In a hard-bearing balancing machine, this part carries a rotor support's upper half and lets unbalance push it sideways against a force sensor. From a base of 104 x 640 mm with four M16 threads 64 x 602 mm apart, it rises 347 mm to a 104 x 584 mm plate with four M16 screws 64 x 536 mm apart, through which a 30 mm lifting screw dips 134 mm into its middle; 175 mm up, between covers 72 mm apart, the moving half is held across the machine by a 30 kN sensor, 40 x 44 mm with a 24 mm ball, and a 50 mm spring, 52 mm long, pressing with 8.5 kN. It bears 17.7 kN from the rotor, may give no more than a quarter of the support's estimated 80 kN/mm itself, and is stopped after 0.4 mm of sway; 120 are made a year. The ball lies in a 25 x 9 mm cup, let 8 mm into the moving half, and a pin in the spring enters that half with a 10 mm tip. An M10 screw holds the sensor, an M16 screw sets the spring, and an M4 screw, 43 mm up this part's rear end, holds a cable saddle.

A sliding guide would have friction and play, so the moving bridge stands on two legs that bend. They are 16 mm thick, 72 mm wide and 170 mm high, and by 12EI/L³ have about 20 kN/mm together, the permitted quarter. Most of the side force therefore goes to the sensor. The rotor loads them with only 17,700 / 2,304 = 8 N/mm².

At the 0.4 mm stop they bend with 3Etd/L² = 112 N/mm², so I choose ductile iron. Frame, legs and posts are one casting, because bolted joints could slip by as much as the bridge sways. It is stress relieved before milling, and the window's corners have 10 mm radii.

A lug hangs from the bridge between two fixed posts, 72 mm from each, which leaves room for sensor and spring. The posts are 40 mm thick, with a 45 degree buttress behind. Above it, 30 kN bends a post with 690,000 / 19,200 = 36 N/mm². The lug is 12 mm thinner than the posts, so it sways clear of covers screwed to them.

CAD program (CadQuery, mm):

```python
"""Sensing frame. It stands on z = 0; the constants give heights from the floor, 675 lower."""

import cadquery as cq

SIDES = (-1, 1)
CLEARANCE = {10: 11, 16: 17.5}  # ISO 273, medium
PITCH = {4: 0.7, 5: 0.8, 16: 2}
TAP_DRILL = {4: 3.3, 5: 4.2, 16: 14}
TAP_RUNOUT = 3  # pitches of drilled hole under a blind thread
BASE_TOP = 675
COLUMN_HALF, COLUMN_Y = 52, 320
FRAME_FOOT_TOP, BRIDGE_Z, BRIDGE_Y = 735, (940, 1022), 292
WEB_HALF, WEB_Y = 36, 282
FOOT_SCREW_X, FOOT_SCREW_Y = 32, 301
LEG_T, WINDOW_Z, WINDOW_R = 16, (755, 925), 10  # the two spring legs, 20 kN/mm together, leave at least three quarters of a side force to the sensor
POST_Y, POST_TOP, LUG_HALF, LUG_Z, SENSOR_Z = (107, 147), 890, 35, 812, 850
POST_BUTTRESS, LUG_CLEAR = 72, 6  # behind each post, at 45 degrees; between the bridge's lug and each cover
SEAT_D = 25
SEAT_SINK = 8
PILOT_HOLE = (11, 6)
COVER_SCREWS = [(s * sum(POST_Y) / 2, z) for s in SIDES for z in (775, 878)]
PLATE_SCREW_Y = 268
CARRIER_Z = (1205, 1390)
LIFT = (-127, 13)
LIFT_D = 30
LIFT_L = 190
NUT_H = CARRIER_Z[0] + LIFT[0] - BRIDGE_Z[1]
SADDLE_SCREW = 13


def corners(x, y):
    return [(i * x, j * y) for i in SIDES for j in SIDES]


def drill(body, face, places, d, depth):
    return body.copyWorkplane(face).pushPoints(places).hole(d, depth)


def tap(body, face, places, d, depth):
    """Blind tapped holes."""
    return (
        body.copyWorkplane(face)
        .pushPoints(places)
        .cboreHole(TAP_DRILL[d], d, depth, depth + TAP_RUNOUT * PITCH[d])
    )


def frame_window():
    """Corners of the opening that leaves two spring legs, two fixed posts and the bridge's lug."""
    (low, high), leg = WINDOW_Z, WEB_Y - LEG_T
    half = [(POST_Y[0], low), (POST_Y[0], POST_TOP), (POST_Y[1], POST_TOP), (POST_Y[1], low + POST_BUTTRESS), (POST_Y[1] + POST_BUTTRESS, low),
            (leg, low), (leg, high), (LUG_HALF, high), (LUG_HALF, LUG_Z)]
    return [(s * y, z - BASE_TOP) for s in SIDES for y, z in half[::s]]


def sensing_frame_casting():
    foot, low, high = (z - BASE_TOP for z in (FRAME_FOOT_TOP, *BRIDGE_Z))
    casting = cq.Workplane("XY").box(2 * COLUMN_HALF, 2 * COLUMN_Y, foot, centered=(True, True, False))
    web = (
        cq.Workplane("XY", origin=(0, 0, foot))
        .box(2 * WEB_HALF, 2 * WEB_Y, low - foot, centered=(True, True, False))
    )
    side = [(COLUMN_HALF - 8, low), (COLUMN_HALF, low + 8), (COLUMN_HALF, high)]
    bridge = (
        cq.Workplane("XZ", origin=(0, BRIDGE_Y, 0))
        .polyline([*side, *[(-x, z) for x, z in reversed(side)]])
        .close()
        .extrude(2 * BRIDGE_Y)
    )
    opening = (
        cq.Workplane("YZ", origin=(-WEB_HALF, 0, 0))
        .polyline(frame_window())
        .close()
        .extrude(2 * WEB_HALF)
        .edges("|X")
        .fillet(WINDOW_R)
    )
    casting = casting.union(web).union(bridge).cut(opening)
    for s in SIDES:  # the lug is cast thinner than the posts, and sways free of the covers
        root, thin = WINDOW_Z[1] - BASE_TOP, s * (WEB_HALF - LUG_CLEAR)
        reach = LUG_HALF + 2 * WINDOW_R
        relief = (
            cq.Workplane("XZ", origin=(0, reach, 0))
            .polyline([(thin, LUG_Z - BASE_TOP), (thin, root), (s * WEB_HALF, root + LUG_CLEAR), (s * WEB_HALF, LUG_Z - BASE_TOP)])
            .close()
            .extrude(2 * reach)
        )
        casting = casting.cut(relief)
    return casting


foot, high, sensor = FRAME_FOOT_TOP - BASE_TOP, BRIDGE_Z[1] - BASE_TOP, SENSOR_Z - BASE_TOP
centre = [(0, 0)]
top = cq.Workplane("XY", origin=(0, 0, high))

frame = sensing_frame_casting()
frame = drill(frame, cq.Workplane("XY", origin=(0, 0, foot)), corners(FOOT_SCREW_X, FOOT_SCREW_Y), CLEARANCE[16], foot)
frame = tap(frame, top, corners(FOOT_SCREW_X, PLATE_SCREW_Y), 16, 30)
frame = drill(frame, top, centre, LIFT_D + 2, LIFT_L - NUT_H + 3)
frame = drill(frame, cq.Workplane("ZX", origin=(0, LUG_HALF, sensor)), centre, SEAT_D, SEAT_SINK)
frame = drill(frame, cq.Workplane("XZ", origin=(0, -LUG_HALF, sensor)), centre, *PILOT_HOLE)
for s, plane, hole in zip(SIDES, ("ZX", "XZ"), (16, CLEARANCE[10])):
    post = cq.Workplane(plane, origin=(0, s * POST_Y[0], sensor))
    frame = drill(frame, post, centre, hole, POST_Y[1] - POST_Y[0])
    cover = cq.Workplane(cq.Plane(origin=(s * WEB_HALF, 0, 0), xDir=(0, s, 0), normal=(s, 0, 0)))
    frame = tap(frame, cover, [(y, z - BASE_TOP) for y, z in COVER_SCREWS], 5, 12)
frame = tap(frame, cq.Workplane("ZX", origin=(0, COLUMN_Y, foot / 2 + SADDLE_SCREW)), centre, 4, 9)

result = frame
```
